The motor of a small toy needs its pinion. The motor shaft is knurled steel, 2 mm across and 9.5 mm long, with a 1.6 mm bearing boss at its root. It runs at 9,000 rpm and gives up to 2.6 mN m at stall.

The mate is an acetal crown wheel with 32 teeth of module 0.5, cut for 8 pinion teeth at 20° with a profile shift of 0.4. Measure from the crown wheel's axis, along the motor shaft: the shaft's tip is at 7.2 mm and the crown teeth lie from 8 to 9.3 mm. The crown's disc lies 2.8 mm beside the shaft's axis. The pinion is pressed on at a hand bench, flush with the tip, and must never slip. It runs in light grease. We need 200,000 a year.

With 8 teeth there is little plastic between root and shaft: the root circle is 3.15 mm, which leaves 0.6 mm round a 1.92 mm bore. That is thin for a press fit. So behind the teeth I add a collar of 5.4 × 1.5 mm, whose 1.7 mm wall grips the knurl. It also gives the mould a gate away from the teeth.

The teeth are 3.5 mm long and cover 7.2 to 10.7 mm, with room on both sides of the crown's teeth. The tip circle is 5.2 mm, so 0.2 mm remains to the crown's disc. At stall each tooth carries 2.6/2 = 1.3 N.

The piece is 5 mm long and stays clear of the motor's boss. It is injection moulded in PA6, which runs well on acetal, and both ends of the bore have lead-ins for the press.

The part in CadQuery (millimetres):

```python
"""Pinion. z = 0 is the motor shaft's tip, 7.2 mm from the crown wheel's axis; z runs along the shaft toward the motor."""

import math
import cadquery as cq

MODULE = 0.5
PRESSURE = math.radians(20)
BACKLASH = 0.06
SHIFT = 0.4
TIGHT = 1.92
MOTOR_TEETH = 8
PINION_FACE = 3.5


def half_tooth(teeth, radius, shift, module=MODULE):
    """Half the angle that an involute tooth fills at this radius."""
    slope = math.acos(min(module * teeth / 2 * math.cos(PRESSURE) / radius, 1))
    return (math.pi / 2 + 2 * shift * math.tan(PRESSURE) - BACKLASH / module) / teeth + math.tan(PRESSURE) - PRESSURE - math.tan(slope) + slope


def spur(teeth, shift, z, width):
    """A toothed cylinder from z upward, with a tooth on +x."""
    pitch = MODULE * teeth / 2
    root, tip = pitch - MODULE * (1.25 - shift), pitch + MODULE * min(1 + shift, 1.2)
    start = max(root, pitch * math.cos(PRESSURE))
    middle = (start + tip) / 2

    def at(k, side, r):
        angle = k * 2 * math.pi / teeth + side * half_tooth(teeth, r, shift)
        return r * math.cos(angle), r * math.sin(angle)

    profile = cq.Workplane("XY", origin=(0, 0, z)).moveTo(*at(0, -1, root))
    for k in range(teeth):
        if k > 0:
            profile = profile.lineTo(*at(k, -1, root))
        if start > root:
            profile = profile.lineTo(*at(k, -1, start))
        profile = (
            profile.threePointArc(at(k, -1, middle), at(k, -1, tip))
            .lineTo(*at(k, 1, tip))
            .threePointArc(at(k, 1, middle), at(k, 1, start))
        )
        if start > root:
            profile = profile.lineTo(*at(k, 1, root))
    return profile.close().extrude(width)


def bore(z0, z1, d=TIGHT):
    """A bore for a shaft, with a lead-in at each end."""
    r, lead = d / 2, 0.2
    return (
        cq.Workplane("XZ")
        .polyline([(0, z0), (r + lead, z0), (r, z0 + lead), (r, z1 - lead), (r + lead, z1), (0, z1)])
        .close()
        .revolve(360, (0, 0), (0, 1))
    )


collar = cq.Workplane("XY", origin=(0, 0, PINION_FACE)).circle(5.4 / 2).extrude(1.5)
pinion = spur(MOTOR_TEETH, SHIFT, 0, PINION_FACE).union(collar).cut(bore(0, PINION_FACE + 1.5))

result = pinion
```
